Part of a box's weight should reach the wearer's shoulders without loading the arms, and this piece links a length adjuster to a loop round the hand. From the adjuster's middle, the hand loop's centre hangs about 212 mm below; the adjuster is a ladder lock with 26 mm slots and 3.2 mm bars, and the loop is a band 22 mm wide, bent to 92 × 38 mm, with a flat back 57 mm across. Each hand carries 15 kg, or 147 N, in a dusty warehouse; the wearer resets the length by hand, and 400 are needed a year.

A ladder lock holds by pressing one layer on another, so the upper end has to be plain, even webbing. I use polyester 25 mm wide and 1 mm thick. At 147 N it sees 147 / 25 = 6 MPa.

That end goes round the lock's bars and lies back on itself as a 100 mm tail, which is both the grip for pulling and the reserve for letting the strap out. A plain end, 1 mm thick, slips through the 3.5 mm slot between the bars if it is let out too far, and the box drops. So the tail ends in a hem 15 mm long, for which 60 mm more webbing is rolled into five layers or 5 mm, 1.5 mm more than the slot. Four layers would be only 0.5 mm over it, and webbing squeezes. The hem leaves 68 mm to let out before it meets the lock's thumb lip, and it is sewn once the strap is threaded through.

At the hand the need is different: a narrow end would let the loop twist under the box. So the strap widens from 25 to 52 mm over its last stretch but one, 80 mm long, and then stays 52 mm wide for 31 mm. That fits the 57 mm flat of the loop and covers its 22 mm band, with room for seams across the full width.

Laser cutting gives the flare and melts the edges, so they do not fray.

The model, in CadQuery:

```python
"""Load strap: x runs down it, with the adjuster's middle at x = 130 and the hand loop's centre at x = 342; z runs across it."""

import cadquery as cq

WEB_T = 1
WEBBING = 25
PLY_GAP, TAILS = 0.2, {"belt": 195, "waist": 180, "cuff": 100, "shoulder": 130, "chest": 80, "load": 100}  # spare lengths
LOAD_Y = 3
LOAD_FLARE = [(243, 25), (323, 52), (354, 52)]
ADJUSTER_X = 130
ADJUSTER_SLOT = 6
HEM_L, HEM_PLIES = 15, 5  # rolled at the tail's end, too thick for the 3.5 slot between the lock's bars; sewn after threading
BUCKLES = {25: (31, 8, 49, 31, 3.5, 3.2, 1.4, 6), 38: (43.5, 8.5, 63, 41, 4, 4, 1.5, 7.5), 50: (57, 10, 78, 51, 4.6, 5, 1.8, 9)}

t = WEB_T
bar = BUCKLES[WEBBING][5]
bar_height = 4 * t + 2 * PLY_GAP
inner, outer = t, 2 * t  # bend radii of the webbing's two faces

# The loop round the adjuster's bar, by its outside
start = ADJUSTER_X + ADJUSTER_SLOT / 2
left, right = start - t, start + bar + t
bottom = LOAD_Y - t / 2
top = bottom + bar_height + 2 * t

# The tail lies back along the strap
TAIL_END = start + TAILS["load"]
tail_bottom = bottom + t + PLY_GAP
tail_top = tail_bottom + t
flare_start = LOAD_FLARE[0][0]

band = (
    cq.Workplane("XY")
    .moveTo(flare_start, bottom)
    .hLineTo(left + outer)
    .tangentArcPoint((-outer, outer))
    .vLineTo(top - outer)
    .tangentArcPoint((outer, outer))
    .hLineTo(right - outer)
    .tangentArcPoint((outer, -outer))
    .vLineTo(tail_top + inner)
    .tangentArcPoint((inner, -inner))
    .hLineTo(TAIL_END)
    .vLineTo(tail_bottom)
    .hLineTo(right - t + outer)
    .tangentArcPoint((-outer, outer))
    .vLineTo(top - outer)
    .tangentArcPoint((-inner, inner))
    .hLineTo(left + outer)
    .tangentArcPoint((-inner, -inner))
    .vLineTo(bottom + outer)
    .tangentArcPoint((inner, -inner))
    .hLineTo(flare_start)
    .close()
    .extrude(WEBBING / 2, both=True)
)

flare = (
    cq.Workplane("XZ", origin=(0, bottom, 0))
    .polyline([(x, -width / 2) for x, width in LOAD_FLARE] + [(x, width / 2) for x, width in reversed(LOAD_FLARE)])
    .close()
    .extrude(-t)
)

HEM_T = HEM_PLIES * WEB_T
# its layers drawn as one, clear of the strap beneath
tail_hem = (
    cq.Workplane("XY")
    .box(HEM_L, HEM_T, WEBBING, centered=(False, False, True))
    .translate((TAIL_END - HEM_L, tail_bottom, 0))
)

result = band.union(flare).union(tail_hem)
```
